One of two halves of a small gearbox that also cradles its motor. Datum: output axis on the parting plane; x toward the motor, depth into this half.

- Other half: pegs 1.6 x 2.4 mm at (-8.3, ±8.3); 2.2 mm tapping screws at (22.6, ±6), reaching 6.2 mm in.
- Steel pin, 2 mm, at x 11.25: ends 8.4 deep, must stand alone during assembly, takes 4 N sideways.
- Output journal at x 0: 2.98 mm across at depth 5.2, tapering 0.6° a side, ending at 8.2; it turns.
- Gears on both axes, up to 7.6 mm radius, thrust at depth 6.8. Each has a recess 5.3 mm across and 1.8 deep below. The one at x 0 needs centring until the journal arrives.
- Motor: 20 mm round, 15 over flats, axis on the parting plane, front at x 26.1, boss 6 x 1.6.
- Elastic strap pulls 4.5 N toward +x from x 31, by an eye 5.6 mm wide whose bar is 1.3 thick.
- Either long side, 11.2 from the axis, may be taped.
- 100,000 a year.

I mould this half in ABS, which takes tape and lets screws cut their own thread. The mould opens along the gear axes, so walls carry 1° of draft. The side walls are 1.2 mm thick.

Two 7.2 mm bosses take the gears' thrust at depth 6.8. A 4.8 mm spigot stands on each. One is bored 1.97 mm and grips the pin in a seat 3.2 mm deep. The other gives the journal 0.2 mm of play, with a bore that follows its taper. Inside the gear's 5.3 mm recess this spigot also keeps the loose gear within 0.25 mm of centre.

Screw pilots are 1.75 mm and 8 mm deep, so the screws do not bottom. Peg holes have 0.2 mm of play.

The strap's hook has a nose that overhangs by 1.2 mm. A window through the cradle wall lets the mould's core form its underside without a slide. Two 3.1 mm through holes near the motor pass an M3 screw.

CAD program (CadQuery, mm):

```python
"""Inner half, its parting face at z = 0 and depth along +z.

SEAT_FLOOR, INNER_THRUST, SPIGOT_TOP, SECOND_TOP, OUTPUT_BOTTOM and journal_at's z count the other way,
toward the other half, so that depths in this half are negative there.
"""

import cadquery as cq
from math import radians, tan

SIDES = (-1, 1)  # the -y side, the +y side
DRAFT, FINE_DRAFT = 1, 0.6
CENTRE = [(0, 0)]
BOX_H, BOX_HALF_W, BOX_FRONT, BOX_WALL = 22.4, 9.3, 26, 1.2
BOX_REAR = -BOX_H / 2
BOX_CORNER_R, ROOM_DEPTH, FRONT_WALL = 4, 8, 1.4
CRADLE_END, CRADLE_R, CRADLE_FLAT = 38.5, 11.1, 8.7
TAB_L, TAB_W, TAB_T, TAB_HOLE = 5, 5, 1.5, 2.4
MOUNT_AT, MOUNT_HOLE = (20.2, 8.6), 3.1  # passes an M3 screw at its narrowest
CASE_SCREW_AT = (22.6, 6)
CASE_SCREW_SEAT = 6.8
PEG_AT = (-8.3, 8.3)
PEG_D = 1.6
CORING_AT, CORING_D, CORING_DEPTH = (24.1, 9.4), 1.6, 5.6
HOOK_X, HOOK_L, HOOK_W, HOOK_GAP, HOOK_H, HOOK_NOSE = 31, 2.4, 5, 1.4, 2.4, 1.2
SCREW_HEAD_D = 4.2
SCREW_PILOT = 1.75
RUN = 0.2
SLIP = 0.1
PIN_PRESS = 0.03
MODULE = 0.5
CROWN_PINION_TEETH, IDLER_WHEEL_TEETH = 17, 28
PIN_X = MODULE * (CROWN_PINION_TEETH + IDLER_WHEEL_TEETH) / 2
PIN_D = 2
JOURNAL_D = 3.2
SEAT_FLOOR = -8.4
INNER_THRUST = -6.8
END_FLOAT = 0.1
SPIGOT_D = 4.8
SPIGOT_TOP = -5.2
THRUST_D = 7.2
SECOND_TOP = 5.1
OUTPUT_BOTTOM = SECOND_TOP + 2 * END_FLOAT
MOTOR_D = 20
MOTOR_FLATS = 15
MOTOR_L = 25
MOTOR_BOSS_D = 6
CAN_R = 0.9
MOTOR_X = BOX_FRONT + (MOTOR_FLATS / 2 - CAN_R) * tan(radians(DRAFT))  # the can bears on the drafted front wall
MOTOR_END = MOTOR_X + MOTOR_L


def both(at):
    """A place and its mirror image across y = 0, the one at -y first."""
    return [(at[0], side * at[1]) for side in SIDES]


def post(places, d, z0, z1, draft=0):
    """Round posts or holes along z, d across at z0 and narrowing toward z1 by the draft."""
    height = abs(z1 - z0)
    far = d / 2 - height * tan(radians(draft))
    way = cq.Vector(0, 0, 1 if z1 > z0 else -1)
    posts = []
    for x, y in places:
        foot = cq.Vector(x, y, z0)
        if draft:
            posts.append(cq.Solid.makeCone(d / 2, far, height, foot, way))
        else:
            posts.append(cq.Solid.makeCylinder(d / 2, height, foot, way))
    return cq.Workplane(obj=cq.Compound.makeCompound(posts))


def waisted_hole(places, d, z, top):
    """Holes from 0 to top that are d across at z, where the pins of core and cavity meet."""
    return post(places, d, z, 0, -FINE_DRAFT).union(post(places, d, z, top, -FINE_DRAFT))


def funnel(places, d, z, size=0.3):
    """The lead-in of holes that start at z and run up."""
    return post(places, d + 2 * size, z, z + size, 45)


def block(x, y, z):
    """A box between the pairs of limits."""
    return (
        cq.Workplane("XY")
        .box(abs(x[1] - x[0]), abs(y[1] - y[0]), abs(z[1] - z[0]))
        .translate((sum(x) / 2, sum(y) / 2, sum(z) / 2))
    )


def half_motor(radius, flat, x):
    """Half a motor's outline, extruded from x over the motor's length."""
    return (
        cq.Workplane("YZ", origin=(x, 0, 0))
        .circle(radius)
        .extrude(MOTOR_L)
        .intersect(block((x - 1, x + MOTOR_L + 1), (-1.5 * radius, 1.5 * radius), (0, flat)))
    )


def drafted_slab(x0, x1, width, z0, z1):
    """A block that narrows from z0 to z1 by the draft."""
    return (
        cq.Workplane("XY", origin=((x0 + x1) / 2, 0, z0))
        .rect(x1 - x0, width)
        .extrude(z1 - z0, taper=DRAFT)
    )


def gear_room():
    """The hollow for the gears, less the corner posts."""
    rear, front, half = BOX_REAR + BOX_WALL, BOX_FRONT - FRONT_WALL, BOX_H / 2 - BOX_WALL
    room = (
        drafted_slab(rear, front, 2 * half, 0, ROOM_DEPTH)
        .cut(post(both(PEG_AT), PEG_D + 2.2, ROOM_DEPTH, 0, DRAFT))
        .cut(post(both(MOUNT_AT), MOUNT_HOLE + 2.2, ROOM_DEPTH, 0, DRAFT))
        .cut(post(both(CASE_SCREW_AT), SCREW_HEAD_D + 2, ROOM_DEPTH, 0, DRAFT))
    )
    for side in SIDES:
        room = room.cut(block((rear - 1, PEG_AT[0]), (side * PEG_AT[1], side * BOX_H), (0, ROOM_DEPTH)))
        room = room.cut(block((MOUNT_AT[0], front + 1), (side * CASE_SCREW_AT[1], side * BOX_H), (0, ROOM_DEPTH)))
    return cq.Workplane(obj=max(room.solids().vals(), key=lambda s: s.Volume()))


def motor_room():
    return half_motor(MOTOR_D / 2 + SLIP, MOTOR_FLATS / 2 + SLIP, BOX_FRONT).intersect(
        drafted_slab(BOX_FRONT, MOTOR_END, 2 * BOX_H, 0, BOX_HALF_W)
    )


def hook_window():
    """Open from inside, for the steel that forms the underside of the hook's nose."""
    return drafted_slab(HOOK_X - HOOK_NOSE - 0.3, HOOK_X, HOOK_W + 0.4, MOTOR_FLATS / 2, CRADLE_FLAT + HOOK_GAP)


def housing_half():
    """What the two halves have in common."""
    cradle = half_motor(CRADLE_R, CRADLE_FLAT, BOX_FRONT - FRONT_WALL).intersect(
        drafted_slab(0, CRADLE_END, 2 * BOX_H, 0, BOX_HALF_W)
    )
    outline = cq.Sketch().rect(BOX_FRONT - BOX_REAR, BOX_H).vertices("<X").fillet(BOX_CORNER_R)
    box = (
        cq.Workplane("XY", origin=((BOX_REAR + BOX_FRONT) / 2, 0, 0))
        .placeSketch(outline)
        .extrude(BOX_HALF_W, taper=DRAFT)
        .faces(">Z")
        .edges()
        .fillet(0.7)
    )
    tab = (
        cq.Workplane("XY", origin=(BOX_REAR - TAB_L / 2 + 0.5, 0, 0))
        .placeSketch(cq.Sketch().rect(TAB_L + 1, TAB_W).vertices().fillet(0.5))
        .extrude(TAB_T, taper=DRAFT)
    )
    # for the strap, with a ramp in front
    top = CRADLE_FLAT + HOOK_H
    hook = (
        cq.Workplane("XZ")
        .polyline([
            (HOOK_X - HOOK_NOSE, CRADLE_FLAT),
            (HOOK_X + HOOK_L, CRADLE_FLAT),
            (HOOK_X + HOOK_L / 2, top),
            (HOOK_X - HOOK_NOSE, top),
        ])
        .close()
        .extrude(HOOK_W / 2, both=True)
        .faces(">Z").edges(">X").fillet(1.2)
        .faces(">Z").edges("<X").fillet(0.4)
    )
    # seat of the motor's boss
    boss_seat = (
        cq.Workplane("YZ", origin=(BOX_FRONT, 0, 0))
        .circle((MOTOR_BOSS_D + SLIP) / 2)
        .extrude(FRONT_WALL + 0.3, both=True)
    )
    return (
        box.union(cradle)
        .union(tab)
        .union(hook)
        .cut(gear_room())
        .cut(motor_room())
        .cut(hook_window())
        .cut(boss_seat)
        .cut(post([(BOX_REAR - TAB_L / 2, 0)], TAB_HOLE, 0, TAB_T))
        .cut(waisted_hole(both(MOUNT_AT), MOUNT_HOLE, CASE_SCREW_SEAT, BOX_HALF_W))
    )


def journal_at(z):
    """The diameter of the output gear's drafted journal at a height."""
    return JOURNAL_D - 2 * (OUTPUT_BOTTOM - z) * tan(radians(FINE_DRAFT))


pin = [(PIN_X, 0)]
half = (
    housing_half()
    .union(post(CENTRE + pin, THRUST_D, ROOM_DEPTH, -INNER_THRUST, DRAFT))
    .union(post(CENTRE + pin, SPIGOT_D, -INNER_THRUST, -SPIGOT_TOP, 3))
)
for at, d, draft, lead_in in ((CENTRE, journal_at(SPIGOT_TOP) + RUN, FINE_DRAFT, 0.3), (pin, PIN_D - PIN_PRESS, 0, 0.4)):  # blind seats
    half = half.cut(post(at, d, -SPIGOT_TOP, -SEAT_FLOOR, draft)).cut(funnel(at, d, -SPIGOT_TOP, lead_in))
half = (
    half.cut(post(both(CORING_AT), CORING_D, CORING_DEPTH, 0, -FINE_DRAFT))
    .cut(post(both(CASE_SCREW_AT), SCREW_PILOT, 0, ROOM_DEPTH))
    .cut(funnel(both(CASE_SCREW_AT), SCREW_PILOT, 0))
    .cut(post(both(PEG_AT), PEG_D + 0.2, 0, ROOM_DEPTH, FINE_DRAFT))
)

result = half
```
